A vehicle's main circuit board lies flat under an opening in the bodywork, through which dust and drips fall. It needs a roof that also cools its processor and carries a camera looking straight up.

Datum: middle of the board's top face, mm.

- Board: 150 × 120. M4 threads lie under its holes at (±50,±32).
- Processor: 17 × 17 at (−41,0), top at 2, giving off 3 W. A soft thermal pad, 1 mm thick, goes on it and wants about a fifth of squeeze.
- Camera at (0,0): fixed by M3 screws at (±21,±14). From its mounting face a 28 mm lens reaches 12 up and the body 21 down.
- Glass over the lens: 34 across, 2 thick, glued.
- Cables leave the board on all four sides.
- Ceiling: 71 above the board.
- Quantity: 50,000 a year.

Roof, heat sink and camera mount become one die casting in A380, which conducts heat and needs little machining.

The plate is 164 × 134 mm, 7 mm beyond the board on each side, with a 4 mm drip rim. It stands 46 mm up on four legs, so the sides stay open for cables and the camera's body hangs 25 mm clear of the board. Long M4 screws pass through the legs and clamp the board too.

A square post reaches down to the processor and stops 0.8 mm above it, which squeezes the 1 mm pad by a fifth. It is hollow, with 3 mm walls, so that it casts soundly. Its 168 mm² of metal carries 3 W with a drop of about 8 K. Twenty-two fins, 12 mm high, pass the heat to the air.

A 24 mm square of 1 mm aluminium sheet covers the post's hollow, glued down all round on a 5 mm overlap. Without it the hollow would be a pit 14 mm square and 45 mm deep, which gathers up to 7 ml of drips, and dust, with no way out.

A short tower surrounds the lens and seats the glass 12.5 mm above the plate's underside, 0.5 mm clear of the lens. Dark paint finishes it.

The part in CadQuery (millimetres):

```python
"""Computer lid."""

import cadquery as cq


def corners_of(dx, dy, about=(0, 0)):
    return [(about[0] + i * dx, about[1] + j * dy) for i in SIDES for j in SIDES]


SIDES = (-1, 1)  # left, right
CLEAR = {3: 3.4, 4: 4.5, 5: 5.5, 6: 6.6, 8: 9}  # ISO 273 medium
DRAFT = 1.5
CAMERA_SCREWS = corners_of(21, 14)
CAMERA_LENS_D = 28
BOARD_T = 1.6
MAIN_Z = 94
MAIN_HOLES = corners_of(50, 32)
PAD_SQUEEZE = 0.4
PROCESSOR = (17, 17, 2)
PROCESSOR_AT = (-41, 0)
PROCESSOR_PAD_T = 1
LID_SIZE, LID_Z, LID_T, FIN_H = (164, 134), 142, 4, 12
LID_RIM, WINDOW_D, WINDOW_T, WINDOW_SEAT = 4, 34, 2, 12.5
LID_LEG = LID_Z - MAIN_Z - BOARD_T
HOLLOW_COVER = (24, 1)  # side and thickness of the sheet over the pedestal's hollow


def oblong(length, width, radius):
    return cq.Sketch().rect(length, width).vertices().fillet(radius)


def rod(d, z0, z1, at=((0, 0),), lean=0):
    """Round rods from z0 to z1; their sides lean in by that angle on the way."""
    return cq.Workplane("XY", origin=(0, 0, z0)).pushPoints(at).circle(d / 2).extrude(z1 - z0, taper=lean)


def pedestal(wall=0):
    """Reaches down from the lid to the processor; with a wall, the hollow in it."""
    side = PROCESSOR[0] - 2 * wall
    z0 = PROCESSOR[2] + PROCESSOR_PAD_T - PAD_SQUEEZE / 2 - LID_LEG + wall
    z1 = LID_T if wall else 0
    return (
        cq.Workplane("XY", origin=(*PROCESSOR_AT, z0))
        .placeSketch(oblong(side, side, 2))
        .extrude(z1 - z0, taper=-2)
    )


def hollow_cover():
    """Aluminium sheet that keeps drips and dust out of the pedestal's hollow."""
    side, thickness = HOLLOW_COVER
    return cq.Workplane("XY", origin=(*PROCESSOR_AT, LID_T)).rect(side, side).extrude(thickness)


def lid_room():
    """The hollow inside the lid's drip rim."""
    length, width = (side - 6 for side in LID_SIZE)
    return (
        cq.Workplane("XY", origin=(0, 0, -LID_RIM))
        .placeSketch(oblong(length, width, 4))
        .extrude(LID_RIM, taper=3)
    )


def lid_casting():
    """The plate's underside lies on z = 0, 46.4 above the board's top face. It roofs the whole main board, cools the processor and carries the camera behind a window."""
    (length, width), top = LID_SIZE, WINDOW_SEAT + WINDOW_T
    fin_start, fin_end = 23, width / 2 - 6
    fins = (
        cq.Workplane("XY", origin=(0, 0, LID_T + FIN_H))
        .rarray(8, fin_start + fin_end, 11, 2)
        .slot2D(fin_end - fin_start + 2, 2, 90)
        .extrude(-FIN_H, taper=-2)
    )
    return (
        cq.Workplane("XY", origin=(0, 0, -LID_RIM))
        .placeSketch(oblong(length, width, 7))
        .extrude(LID_RIM + LID_T, taper=3)
        .cut(lid_room())
        .union(rod(9, -LID_LEG, 0, MAIN_HOLES, -DRAFT))
        .union(pedestal())
        .union(rod(WINDOW_D + 4, top, LID_T, lean=-2))
        .union(fins)
        .cut(rod(CAMERA_LENS_D + 1, 0, WINDOW_SEAT, lean=-2))
        .cut(rod(WINDOW_D + 0.2, WINDOW_SEAT, top, lean=-3))
        .cut(pedestal(3))
        .cut(rod(CLEAR[4], LID_T, -LID_LEG, MAIN_HOLES, -0.7))
    )


result = (
    lid_casting()
    .cut(rod(3, 0, LID_T, CAMERA_SCREWS))
    .union(hollow_cover())  # glued to the finished casting, and drawn as one with it
)
```
